The elbow of a manipulator arm turns by hand and is held by a parking brake. The part wanted is the rotor that the brake grips.

From the elbow's axis:
- It sits on the flat top of a spindle flange, 160 mm in diameter, with six M6 threads on a 96 mm circle.
- A seal journal of 65 mm diameter rises through its middle.
- Two pads, 30 mm across, grip it at a radius of 125 mm. They are set for a thickness of 6 mm, with 0.5 mm of air each side.
- The caliper's closed end is 148 mm from the axis.

The brake gives up to 209 N m at the highest air pressure. It holds a resting arm and seldom slips, so heat does not matter. Sixty a year. The shop tumbles flat pieces up to 300 mm long.

A brake that only holds needs no cast or ventilated rotor. A ring of 6 mm S235 plate will do, laser-cut and zinc plated.

The pads reach from 110 to 140 mm. At 290 mm diameter the disc has 5 mm beyond them and still clears the caliper's closed end by 3 mm. It also stays under the tumbler's 300 mm, so its edge is broken without hand work. The bore is 65.5, a loose fit over the journal.

Six M6 countersunk screws drive it. The torque gives each 209 / (6 × 0.048) = 726 N. Their cones seat without the play of plain clearance holes, so they centre the disc and keep it from shifting when the load reverses. The 90° countersinks are 3.4 mm deep, which leaves a cylindrical land below each, and the heads do not stand proud. They are cut in a jig after the laser.

The model, in build123d:

```python
"""Elbow disc."""

import math
from collections import namedtuple
from build123d import *

CLEAR = {4: 4.5, 5: 5.5, 6: 6.6, 8: 9, 10: 11, 12: 13.5, 16: 16.5, 20: 21}


def ring(circle, angles):
    """Points on a pitch circle of that diameter."""
    return [(circle / 2 * math.cos(math.radians(a)), circle / 2 * math.sin(math.radians(a))) for a in angles]


def spaced(count, first=0):
    return [first + 360 * k / count for k in range(count)]


Taper = namedtuple("Taper", "bore od t b cup roller count lean apex s")  # ISO 355
Swivel = namedtuple("Swivel", "bearing hollow pilot journal seal_z seal_w seat gap waist pitch nut_d nut_h washer_t tab disc_d grip")
ELBOW_SWIVEL = Swivel(Taper(50, 90, 21.75, 20, 17, 9.4, 20, 14.12, -128, 143.5), 20, 40, 65, 26, 10, 40, 56.5, 80, 1.5, 70, 11, 1.25, 6, 290, 0.045)
DISC_T, SINK_D = 6, 13.44  # countersinks for ISO 10642 M6
ELBOW_DISC_SCREWS = ring(96, spaced(6, 30))


def pierce(points, d):
    """Round holes in the open sketch."""
    with Locations(*points):
        Circle(d / 2, mode=Mode.SUBTRACT)


CENTRE = [(0, 0)]


def flange(od, bore, t, holes=(), d=0):
    """A round plate on z = 0 with one pattern of holes."""
    with BuildPart() as plate:
        with BuildSketch():
            Circle(od / 2)
            pierce(CENTRE, bore)
            if holes:
                pierce(holes, d)
        extrude(amount=t)
    return plate.part


s = ELBOW_SWIVEL
screws = ELBOW_DISC_SCREWS
stops = ()
d = 0

with BuildPart() as disc:
    add(flange(s.disc_d, s.journal + 0.5, DISC_T, stops, d))
    with Locations(*[(x, y, DISC_T) for x, y in screws]):
        CounterSinkHole(CLEAR[6] / 2, SINK_D / 2, counter_sink_angle=90)

result = disc.part
```
